The top of a motor's plastic cover needs a printed face that names the ports and hides two screws. Plan positions are x from the centre line and y from the motor's mounting face.

- Recess in the cover, 0.25 mm deep: y = 6.3 to 71.4; half width 15.0 at the front, 18.7 from y = 16.2 to 58, 18.25 at the rear. Behind y = 58 it slopes down 4°, bent to a 20 mm radius.
- Keep clear: signal header x ±7.3, y 13.2 to 22.1; power header x ±9.3, y 26.5 to 32.7, with a nose x ±4.5 from y 24.9; lamps x -13.4 to -10.3, y 19.8 to 33.3; bus and tuning sockets x -11.9 to 10.5, y 36.3 to 46.5; switches x ±6.3, y 59.8 to 64.8.
- Hide 5.6 mm screw wells at x = ±14.4, y = 65.5; service must reach them.
- 20,000 a year.

A self-adhesive polycarbonate film, 0.25 mm thick, fills the recess flush, takes print and can be peeled off to reach the screws. It is cut flat on a steel-rule die and laid warm over the 4° bend.

The outline stays 0.1 mm inside the recess all round, so its edge neither rides up nor invites a fingernail.

Separate holes for every port would leave strips of film down to 1.1 mm wide, which are awkward to cut and lay. I join them into three openings. The first is stepped and takes signal header, power header and lamps. The second takes the three sockets. The third, 13.4 x 5 mm, is for the switches. A 3 mm bridge is left between the first two, and at least 4.9 mm stands along the sides. The openings' corners have a 0.5 mm radius, which a bent steel rule can follow and which keeps the film from tearing when it is peeled.

The part in FreeCAD (millimetres):

```python
"""Panel."""

import math
import FreeCAD as App
import Part
from FreeCAD import Vector

FRAME = 42
BODY_LENGTH = 73
COVER_HEIGHT = 11.8
NOSE_Y, SHOULDER_Y, CREASE_Y = 4.2, 15.8, 58
NOSE_HALF, COVER_HALF, TAIL_HALF = 16.5, 20.8, 20.3
TAIL_SLOPE = 4  # degrees
PANEL_THICK = 0.25
PANEL_INSET = 2.2
PANEL_END = 71.3
PANEL_BEND = 20
PANEL_ROUND = 0.5
PANEL_FRONT_OPENING = [(-8.1, 13.1), (8.1, 13.1), (8.1, 26), (10, 26), (10, 33.3), (-13.7, 33.3), (-13.7, 19.5), (-8.1, 19.5)]
PANEL_PORT_OPENING = [(-12.4, 36.3), (11.2, 36.3), (11.2, 46.6), (-12.4, 46.6)]
SLOT_DEPTH = 5
PANEL_SLOT_WIDTH = 13.4
SWITCH_AT = (0, 62.3)


def rise(length, angle):
    return length * math.tan(math.radians(angle))


def polygon(corners, z=0):
    points = [Vector(x, y, z) for x, y in corners]
    return Part.Face(Part.makePolygon(points + points[:1]))


def rounded(corners, radius):
    prism = polygon(corners, -COVER_HEIGHT).extrude(Vector(0, 0, 2 * COVER_HEIGHT))
    upright = [e for e in prism.Edges if e.BoundBox.ZLength > COVER_HEIGHT]
    return prism.makeFillet(radius, upright)


def housing_outline(inset, end):
    """The drive cover's plan, drawn in by `inset` and cut off at y = end."""
    side = [(NOSE_HALF, NOSE_Y), (COVER_HALF, SHOULDER_Y), (COVER_HALF, CREASE_Y),
            (2 * TAIL_HALF - COVER_HALF, 2 * BODY_LENGTH - CREASE_Y)]
    outline = polygon(side + [(-x, y) for x, y in reversed(side)])
    outline = outline.makeOffset2D(-inset, join=2)
    return outline.common(polygon([(-FRAME, 0), (FRAME, 0), (FRAME, end), (-FRAME, end)]))


def panel_layer(thick):
    """A layer on the floor of the panel's recess, which bends down over the crease; z = 0 on its flat part."""
    x = -FRAME / 2
    tail = BODY_LENGTH - CREASE_Y
    bend_y = CREASE_Y - rise(PANEL_BEND, TAIL_SLOPE / 2)
    edges, starts, ends = [], [], []
    for up in (0, thick):
        crease = CREASE_Y + rise(up, TAIL_SLOPE / 2)
        radius = PANEL_BEND + up
        a, b, c = [
            Vector(x, bend_y + radius * math.sin(t), radius * math.cos(t) - PANEL_BEND)
            for t in (0, math.radians(TAIL_SLOPE / 2), math.radians(TAIL_SLOPE))
        ]
        start = Vector(x, 0, up)
        end = Vector(x, crease + tail, up - rise(tail, TAIL_SLOPE))
        edges += [Part.makeLine(start, a), Part.Arc(a, b, c).toShape(), Part.makeLine(c, end)]
        starts.append(start)
        ends.append(end)
    edges += [Part.makeLine(*starts), Part.makeLine(*ends)]
    profile = Part.Face(Part.Wire(Part.sortEdges(edges)[0]))
    return profile.extrude(Vector(FRAME, 0, 0))


def panel_slot():
    x, y = SWITCH_AT
    return [(x + i * PANEL_SLOT_WIDTH / 2, y + j * SLOT_DEPTH / 2) for i, j in ((-1, -1), (1, -1), (1, 1), (-1, 1))]


plan = housing_outline(PANEL_INSET, PANEL_END)
plan = plan.translated(Vector(0, 0, -COVER_HEIGHT)).extrude(Vector(0, 0, 2 * COVER_HEIGHT))
panel = panel_layer(PANEL_THICK).common(plan)
for opening in (PANEL_FRONT_OPENING, PANEL_PORT_OPENING, panel_slot()):
    panel = panel.cut(rounded(opening, PANEL_ROUND))

result = panel.removeSplitter()
Part.show(result)
```
